Thin valve shims in a damper need a small spacer behind them, so that they can bend open. Each damper has two such stacks, one on an 8 mm rivet and one on an 8 mm rod end, and the same spacer must serve both. That makes 120,000 a year.

The shims are 20 mm across. On their other side they are clamped against a hub 10.4 mm across. Behind the spacer lies a stiff washer, 20 mm across, which the shims meet at the end of their bend. Their rims should be free to lift at least 0.3 mm. The thickest shim is 0.25 mm, and its bending stress should stay under 1,300 MPa. The nut on the rod end clamps its stack with 9,400 N. Everything runs in oil.

The spacer's thickness sets how far the shims may bend, and its diameter sets where they bend.

I make it 10.3 mm across, just inside the 10.4 mm hub. A larger spacer would press on the shims where nothing backs them and bend them as the nut is tightened. The hole is 8.2 mm, for both the rivet and the rod end.

A thickness of 0.35 mm gives the lift asked for. But the shim is a ring clamped at its inner edge, and it bends more sharply there than a straight strip would. Over a free arm of 4.85 mm the 0.25 mm shim then sees about 1,600 MPa, some 300 over the limit; with a 0.45 mm spacer it would see nearly 2,100. A thinner spacer is no cure, as it would have to come down to 0.28 mm, short of the lift.

So the spacer can stay as drawn, but the 0.25 mm shims can't. Before the stacks are made, the three of them on the rivet must give way to eight of 0.18 mm, which are as stiff together and see about 1,170 MPa each. The rivet grows 0.7 mm longer for them.

That leaves a ring of 30.5 mm² to carry 9,400 N, or 308 MPa. Mild strip would yield and the nut would lose its grip, so I blank it from hardened spring strip and tumble off the burr.

The part in OpenSCAD (millimetres):

```openscad
// Shim spacer.

$fn = 96;

SPIGOT_D = 8;
STACK_PLAY = 0.2;
SPACER_D = 10.3;
SPACER_T = 0.35;
STACK_BORE = SPIGOT_D + STACK_PLAY;

linear_extrude(height = SPACER_T)
    difference() {
        circle(d = SPACER_D);
        circle(d = STACK_BORE);
    }
```
